- Keeps a clear acrylic dome on the front of an underwater camera housing.
- Datum: the housing's front face, 130 across.
- Dome: outer radius 52, centred on the datum, with a flat rim 114 across and 5 thick. The rim lies on an O-ring in the face (2 mm cord, groove 1.55 deep) and must be held down evenly, without point loads.
- Housing: six M3 threads, 9.5 deep, on a 121 circle.
- At depth the water itself presses the dome home. The part works at the surface, in handling, and while the O-ring is squeezed.
- It must not stand in the camera's view or catch netting.
- Sea water, 20 a year.

Since water holds the dome at depth, the ring only has to squeeze an O-ring and survive handling. Acrylic cracks under point loads, so the ring presses on the rim all the way round and no screw passes through the plastic.

It is turned from thick 6061 tube, 130 mm across and 8 mm thick. A recess of 114.4 mm, 5.1 mm deep, takes the rim. A recess only as deep as the rim leaves nothing for tolerance: a rim 0.05 mm too thick keeps the ring off the housing, and the six screws then bend it onto the acrylic. So the recess is 0.1 mm deeper, 5.1 ± 0.05 mm, measured after coating, for rims of 5 ± 0.05 mm; the ring then always lands on the housing, and the O-ring keeps 0.25 to 0.45 mm of squeeze, 12.5 to 22.5 % of its cord, and the full 0.45 mm once water presses the dome home. The lip above, 2.9 mm thick, has a bore of 105 mm, which clears the dome by 0.7 mm and still covers 4.5 mm of rim.

Six countersunk M3 screws lie 0.2 mm under the face, and the outer edge is broken, so netting slides over. The wall between recess and screw holes is 1.6 mm, and 1.1 mm at the recess's chamfered mouth, enough for a part that carries no pressure. Powder coating protects it, except where the stainless screws' heads cut through it; they are bedded in insulating jointing compound.

CAD program (CadQuery, mm):

```python
"""Dome ring."""

import cadquery as cq

TUBE_D = 130
CAP_SCREW_R = 60.5
CAP_SCREW_TURN = 15
CAP_T = 8
DOME_R = 52
DOME_RIM_D = 114
DOME_RIM_T = 5
DOME_RIM_PLAY = 0.1  # the recess is this much deeper than the rim, so that the screws' load goes to the housing
CLEAR = {2: 2.4, 2.5: 2.9, 3: 3.4, 4: 4.5, 5: 5.5}
SINK = 0.2  # countersunk heads lie this far under the face


def sunk(places, size, sink=SINK):
    """Clearance hole with the countersink of ISO 10642."""
    return places.cskHole(CLEAR[size], round(2.24 * size + 2 * sink, 2), 90)


def cap_rim(thick):
    return [(TUBE_D / 2 - 0.5, thick), (TUBE_D / 2, thick - 0.5), (TUBE_D / 2, 0)]


DOME_RING_IN = [(DOME_RIM_D / 2 + 0.7, 0), (DOME_RIM_D / 2 + 0.2, 0.5), (DOME_RIM_D / 2 + 0.2, DOME_RIM_T + DOME_RIM_PLAY),
                (DOME_R + 0.5, DOME_RIM_T + DOME_RIM_PLAY), (DOME_R + 0.5, CAP_T)]

ring = (
    cq.Workplane("XZ")
    .polyline(cap_rim(CAP_T) + DOME_RING_IN)
    .close()
    .revolve(360, (0, 0, 0), (0, 1, 0))
)
cap_screws = (
    ring.copyWorkplane(cq.Workplane("XY", origin=(0, 0, CAP_T)))
    .polarArray(CAP_SCREW_R, CAP_SCREW_TURN, 360, 6)
)

result = sunk(cap_screws, 3)
```
